Each micro servo carries its name and rating on top of its plastic case, and buyers see this face first.

- It lies in a moulded polycarbonate recess, 10.8 x 6.6 mm and 0.15 mm deep, with 0.3 mm corner radii.
- It must stay below the recess's rim, so that fingers and packaging don't catch it.
- It goes on by hand after the final test, and must drop in without trimming.
- Greasy fingers and rubbing in a bag should not lift it or tear it.
- 100,000 a year.

Polyester film with its own adhesive resists grease and tearing, and needs no glue step after the test. At 0.1 mm thick it lies 0.05 mm below the rim of the 0.15 mm recess.

The label is 10.2 x 6.1 mm. That leaves 0.3 mm at each end and 0.25 mm along each side, enough to place it by hand without an edge riding up on the wall. The corners have a 1.0 mm radius, much rounder than the recess's own, so they stay clear of its corners and offer no point to peel from. A plain outline like this is die cut from the printed roll.

The part in CadQuery (millimetres):

```python
"""Label."""

import cadquery as cq

LABEL_W = 10.2
LABEL_L = 6.1
LABEL_R = 1.0
LABEL_T = 0.1

label = (
    cq.Workplane("XY")
    .rect(LABEL_W, LABEL_L)
    .extrude(LABEL_T)
    .edges("|Z")
    .fillet(LABEL_R)
)

result = label
```
